The palm of a robot hand feels contact through a thin sensor film. Design the cover that protects the film and gives grip.

- The film is 0.2 mm thick and is bonded into a flat recess in the aluminium palm. This is 0.3 mm deep, but about 1 mm at its lower edge, where the heel of the palm rises. The heel's crest, at z = 65, stands 16 mm in front of the palm's flat face. The cover is bonded on top of it.
- Corners of the recess before rounding, in mm across (x) and up (z) from the hand's datum, with their radii: (-37.5, 149.2) R9; (-37.5, 77.2) R10; (-11.5, 77.2) R8; (5.5, 101.4) R9; (38, 101.4) R9; (38, 149.2) R9.
- Held objects must touch the cover before the metal round it.
- Light pressure must reach the film's 24 cells without spreading far sideways.
- 100 a year, with no money for a mould.

The recess is flat, so the cover can be flat too, and no mould is needed. I cut it by laser from black rubber sheet.

Thickness is a compromise. A thick cover would smear a touch over several cells; one flush with the rim would let objects rest on metal. At 0.8 mm, on 0.2 mm of film in a 0.3 mm recess, it stands 0.7 mm proud, so it meets the object first and still passes pressure almost straight down. Only along the lower edge, where the heel rises, is it about flush. There the cover alone would miss its need: the heel's crest stands about 15 mm further out than the cover, so an object that reaches it would rest on metal. I therefore ask the palm's designer for a coat of sprayed polyurethane rubber, 0.4 mm thick, across the heel's whole width from z = 80 over the crest to z = 62, with the recess masked. An object on the heel then rests on rubber, though no film feels it there. At full swing the thumb's base passes about 1 mm in front of the heel, so it clears the coat by about 0.6 mm. The cover itself stays flat.

The outline follows the recess, drawn in by 0.15 mm all round. That lets the fitter lay it in without a buckled edge. Over most of the outline only 0.1 mm of the recess wall stands above the film, too little to centre soft rubber, so the fitter sets an even gap by eye before pressing it down. There are no holes or ribs: adhesive holds the whole face, and every cell gets the same cover.

The model, in build123d:

```python
"""Palm pad, drawn lying flat: x is the brief's x, y is the brief's z, and the thickness runs along z from the bonded face at z = 0."""

from build123d import *

PALM_PAD = [(-37.5, 149.2, 9), (-37.5, 77.2, 10), (-11.5, 77.2, 8), (5.5, 101.4, 9), (38, 101.4, 9), (38, 149.2, 9)]
PALM_PAD_T = 0.8


def contour(*points, discs=()):
    """A closed outline through (a, b) or (a, b, corner radius), joined with discs (a, b, radius)."""
    with BuildSketch(mode=Mode.PRIVATE) as sketch:
        Polygon(*[p[:2] for p in points], align=None)
        for a, b, *radius in points:
            if radius and radius[0]:
                fillet(sketch.vertices().sort_by_distance((a, b, 0))[0], radius[0])
        for a, b, radius in discs:
            with Locations((a, b)):
                Circle(radius)
    return sketch.sketch


thickness = PALM_PAD_T

with BuildPart() as sheet:
    with BuildSketch():
        add(contour(*PALM_PAD))
        offset(amount=-0.15)
    extrude(amount=thickness)

result = sheet.part
```
